The core and coils of a transformer, 800 kg together, stand in their tank on two feet, one near each end. I need the foot; 800 a year.

Datum: the tank's flat floor, and the foot's middle across the core. The yoke's underside is 18 mm up, and a board pad fills what you leave beneath it. Two clamping channels run lengthwise, one on each side, with their undersides 48 mm up, spanning 88 to 128 mm from the middle. Each has a 13.5 mm hole for an M12 bolt, 112 mm from the middle.

A locating peg of 24 mm diameter, with a coned tip, stands on the floor on the centre line, 25 mm from the bolts' line towards the core's middle. The core is lowered onto it blind. The board pad is centred on the peg.

The floor is only 4 mm thick. A skid 40 mm wide bears it from below, across the tank, and begins 16 mm from the bolts' line on the side away from the core's middle. The foot has to bring the weight out to it.

Each foot carries 3.9 kN down, and 2 kN sideways at the peg in transport. It lives in hot oil.

Two heights have to be met, the floor and the channels 48 mm above it, so I fold one strip into a hat. Its middle lies flat on the floor under the pad, takes the weight and reaches 39 mm over the skid. From the pad's centre to the skid's near edge is 25 + 16 = 41 mm. Even the flat between the bends, without the uprights' help, would see 3,900 x 41 / (156 x 6² / 6) = 171 MPa, below the 235 at which S235 yields. The sides rise to two flanges that bolt to the channels.

The strip is S235, 6 mm thick and 110 wide, laser-cut and bent with an inside radius of 8. The uprights stand 172 mm apart inside. That leaves the M12 heads under the flanges just clear of the bends. The bolt holes lie only 5 mm from a bend, so they are drilled after folding, when they can no longer be drawn out of round.

A 25 mm hole takes the peg with 0.5 mm of play a side. The peg's straight part meets about 3 mm of the hole's depth: 2,000 / (24 x 3) = 28 MPa, which is low. Primer protects the foot until it is under oil.

The model, in build123d:

```python
"""Core foot."""

from math import hypot
from build123d import *

CLEAR = {3: 3.4, 5: 5.5, 6: 6.6, 8: 9, 10: 11, 12: 13.5}
TANK_T = 4
SKID_H = 70
FLOOR_Z = SKID_H + TANK_T
SIDES = (-1, 1)
PACKETS = [(140, 92), (130, 120), (110, 146), (90, 160), (60, 172)]  # strip width, depth of the stack over it
CORE_W, CORE_D = PACKETS[0][0], PACKETS[-1][1]
FOOT_X, FOOT_W, FOOT_T, FOOT_BEND_R, FOOT_REACH = 340, 110, 6, 8, 140  # each foot reaches over a skid
LOCATOR_X = 315
FOOT_HOLE = 25
FOOT_PAD_T = 12
LOWER_YOKE_Z = FLOOR_Z + FOOT_T + FOOT_PAD_T + CORE_W / 2
PAD_T = 2
CLAMP_H = 80
CLAMP_Y = CORE_D / 2 + PAD_T
FLANGE_BOLT_Y = CLAMP_Y + 24
FOOT_WEB, FOOT_HIGH = (CORE_D + FOOT_T) / 2, LOWER_YOKE_Z - CLAMP_H / 2 - FLOOR_Z - FOOT_T / 2
FOOT_PATH = [(-FOOT_REACH, FOOT_HIGH), (-FOOT_WEB, FOOT_HIGH), (-FOOT_WEB, FOOT_T / 2), (FOOT_WEB, FOOT_T / 2), (FOOT_WEB, FOOT_HIGH), (FOOT_REACH, FOOT_HIGH)]


def outline(corners):
    with BuildSketch() as face:
        Polygon(*[corner[:2] for corner in corners], align=None)
        for x, y, size in (corner for corner in corners if len(corner) == 3):
            (fillet if size > 0 else chamfer)(face.vertices().sort_by_distance((x, y, 0))[0], abs(size))
    return face.sketch


def strip(path, thickness, radius):
    """The edge view of a strip that follows a centre line, with this inside radius at each bend."""
    normals = [((a[1] - b[1]) / hypot(b[0] - a[0], b[1] - a[1]), (b[0] - a[0]) / hypot(b[0] - a[0], b[1] - a[1])) for a, b in zip(path, path[1:])]
    faces = {1: [], -1: []}
    for (x, y), m, n in zip(path, normals[:1] + normals, normals + normals[-1:]):
        reach, turn = thickness / 2 / (1 + m[0] * n[0] + m[1] * n[1]), m[0] * n[1] - m[1] * n[0]
        for side, corners in faces.items():
            corner = (x + side * reach * (m[0] + n[0]), y + side * reach * (m[1] + n[1]))
            corners.append((*corner, radius if side * turn > 0 else radius + thickness) if turn else corner)
    return outline(faces[1] + faces[-1][::-1])


with BuildPart() as foot:
    extrude(Plane.YZ * strip(FOOT_PATH, FOOT_T, FOOT_BEND_R), FOOT_W / 2, both=True)
    with Locations((LOCATOR_X - FOOT_X, 0)):
        Hole(FOOT_HOLE / 2)
    with Locations(*[(0, s * FLANGE_BOLT_Y) for s in SIDES]):
        Hole(CLEAR[12] / 2)

result = foot.part
```
